Soft or curled filament must find its way from the feed wheels down to the hotend without catching. Design the guide for that stretch.

It stands on a flat seat with a 2 mm hole; take that as zero. Around it is a 4.1 mm bore, first in steel, then in aluminium. At 15.4 mm a fixed lip with a 3.2 mm opening closes the bore and keeps the guide from rising. The wheels grip the filament at 19.5 mm. The filament is 1.75 mm thick and is pushed with 50 N; on retraction it is pulled back up. This stretch stays near 50 °C, above the melt zone. The guide goes in from below, together with the hotend. 5,000 a year, at the lowest cost.

At 50 °C, PTFE is safe and gives the least friction. Stock tube of 4 x 2 mm already fits the 4.1 mm bore and matches the 2 mm hole in the seat, so the part needs no tooling: it is parted off and countersunk.

One piece, 15.4 mm long, fills the whole stretch from seat to lip. There is no joint on the way where a filament tip could catch, and retraction cannot lift it.

The upper end has a 60 degree funnel, 3.4 mm wide and 1.2 mm deep. It is slightly wider than the lip's 3.2 mm opening, so a curled tip that passes the lip meets a slope and no ledge. A rim 0.3 mm wide remains around it, under the lip.

The model, in CadQuery:

```python
"""Liner."""

import cadquery as cq

BORE = 2
NIP_Y = 2.5
NOSE_GAP = 3.5
LIP = 0.6
TUBE_D = 4
LINER_Y, FUNNEL_D = -17, 3.4  # the seat's height, on the scale that puts the wheels' grip at NIP_Y; the liner runs unbroken from there to a 60 degree funnel under the wheels
LINER_L = NIP_Y - NOSE_GAP - LIP - LINER_Y

result = (
    cq.Workplane("XY")
    .circle(TUBE_D / 2)
    .extrude(LINER_L)
    .faces(">Z")
    .workplane()
    .cskHole(BORE, FUNNEL_D, 60)
)
```
